Each of eight output pins in a cycloidal reducer needs something that lets the discs roll on it instead of rubbing, 20,000 a year. The pin is 14.03 mm in diameter, hardened, and stands 28 mm out of a carrier. Two discs, each 12 mm thick and 4 mm apart, pass over it with holes of 22.6 mm, whose centres orbit the pin's axis at 1.75 mm, half a turn apart, at 2,070 rpm. Each disc presses with up to 1.93 kN. Between the carrier and a fixed wall there is 29.4 mm, at worst 28.65 mm, and grease takes up 45 % of the free space.

Both holes orbit in the same sense, so both discs turn a sleeve the same way although they touch it on opposite sides. One roller can therefore serve both, and I don't split it.

The hole less twice the orbit leaves 19.1 mm. I grind the outside to 19 mm, which gives 0.05 mm of play a side and little backlash. The bore is 14.07 mm, 0.04 mm over the pin, for a grease film. The peak load on the bore is 1,930 N / (12 × 14 mm) = 11.5 MPa.

A length of 28 mm covers both discs and keeps 0.65 mm free at the worst. The wall is about 2.5 mm, so bearing-steel tube is the natural stock: turned, hardened, then ground inside and outside. Chamfers of 0.5 mm keep the ends from scraping.

CAD program (OpenSCAD, mm):

```openscad
// Output roller.

$fn = 96;

RUN = 0.02;  // play of the roller on its pin, a side
TIGHT = 0.03;  // interference of a pressed hub or pin
ROLLER_L = 28;
OUTPUT_PIN_D = 14;
OUTPUT_ROLLER_D = 19;

// A plain ring that stands on z = 0, its edges chamfered.
module turned_ring(bore, outside, length, edge) {
    rotate_extrude()
        polygon([
            [bore / 2 + edge, 0],
            [outside / 2 - edge, 0],
            [outside / 2, edge],
            [outside / 2, length - edge],
            [outside / 2 - edge, length],
            [bore / 2 + edge, length],
            [bore / 2, length - edge],
            [bore / 2, edge],
        ]);
}

turned_ring(OUTPUT_PIN_D + TIGHT + 2 * RUN, OUTPUT_ROLLER_D, ROLLER_L, 0.5);
```
